- Keeps a turning coupling ring from sliding off the back of a plug's barrel.
- Datum: front wall of its groove in the barrel.
- Barrel: 38.7 mm; groove 37.7 mm across and 1.1 mm wide. The part goes on over the barrel's rear end, which has a 1.2 mm radius.
- Coupling ring: bears on it at the datum; 39 mm bore, with a recess round the part, 43.5 mm across and 2.5 mm deep.
- Load, rearward: 82 N from a spring unless the plug is locked, plus 150 N when the plug is pulled out.
- Outdoors, wet, -55 to 125 °C.
- 50,000 a year.

The part must open over the barrel and close into a groove 0.5 mm deep, so I use a split ring of stainless 301 spring wire. Flat wire coiled on edge gives one constant section with little waste, and it is passivated against the wet.

The wire is 1 mm thick, for the 1.1 mm groove, and 1.6 mm wide. With a 37.7 mm bore that makes it 40.9 mm outside, so it overlaps the coupling ring by 0.95 mm per side and stays clear of the recess wall. The worst load is 82 + 150 = 232 N. On about 58 mm² of groove wall that is 4 MPa. A 13° gap lets it be spread for fitting.

The model, in CadQuery:

```python
"""Retaining ring."""

import cadquery as cq

bore = 37.7
d = 40.9
t = 1
gap = 13

ring = (
    cq.Workplane("XZ")
    .moveTo(bore / 2, 0)
    .rect((d - bore) / 2, t, centered=False)
    .revolve(360 - gap, (0, 0, 0), (0, 1, 0))
    .rotate((0, 0, 0), (0, 0, 1), gap / 2)
)

result = ring
```
